A distance sensor has to be fixed to an aluminium bracket that swings on top of a classroom robot.
- The sensor's board measures 45.7 by 21.3 mm and weighs 9 g with its parts. Solder joints stand out of its back and must not touch the metal.
- The bracket offers a flat upright face, 52 by 25.4 mm.
- The board's face stays clear, and no screw heads may stand beside the sensor.
- A tug on the sensor's lead may reach 10 N, in any direction. The lead leaves the top of an upright plug, 27 mm above the middle of the board.
- The servo's buzz should not pass straight into the sensor.
- 2,000 pieces a year, fitted by hand.

Adhesive foam does three jobs here: it holds the board, keeps its solder joints off the aluminium and softens the servo's buzz. Screws would need room on the board's face and spacers behind it.

The pad is 3 mm thick, so the joints sink into foam and do not reach the bracket. At 45 by 21 mm it covers nearly the whole back of the board, yet stays 0.35 mm inside its ends and 0.15 mm inside its long edges, so no sticky rim shows. The area is about 944 mm², and a 10 N tug loads the adhesive with only 0.011 MPa on average. The worst tug is straight forward at the plug's top, 27 mm above the pad's middle. Its 270 N mm, over a section modulus of 45 × 21² / 6 = 3,308 mm³, add 0.082 MPa at the pad's upper edge, which makes about 0.09 MPa there. Acrylic foam tape bears some 0.5 MPa in a short pull, so the tape should be of that kind.

It is blanked from a roll of double-sided foam tape on a steel-rule die, a cheap tool. The 1 mm corner radii suit a bent rule, and leave no sharp corner to lift.

The model, in OpenSCAD:

```openscad
// Sensor pad. Foam, adhesive on both faces: it holds the rangefinder and keeps its solder joints off the bracket.

$fn = 96;

pad_w = 45;
pad_h = 21;
pad_t = 3;
pad_r = 1;

linear_extrude(pad_t)
    offset(r = pad_r)
        square([pad_w - 2 * pad_r, pad_h - 2 * pad_r], center = true);
```
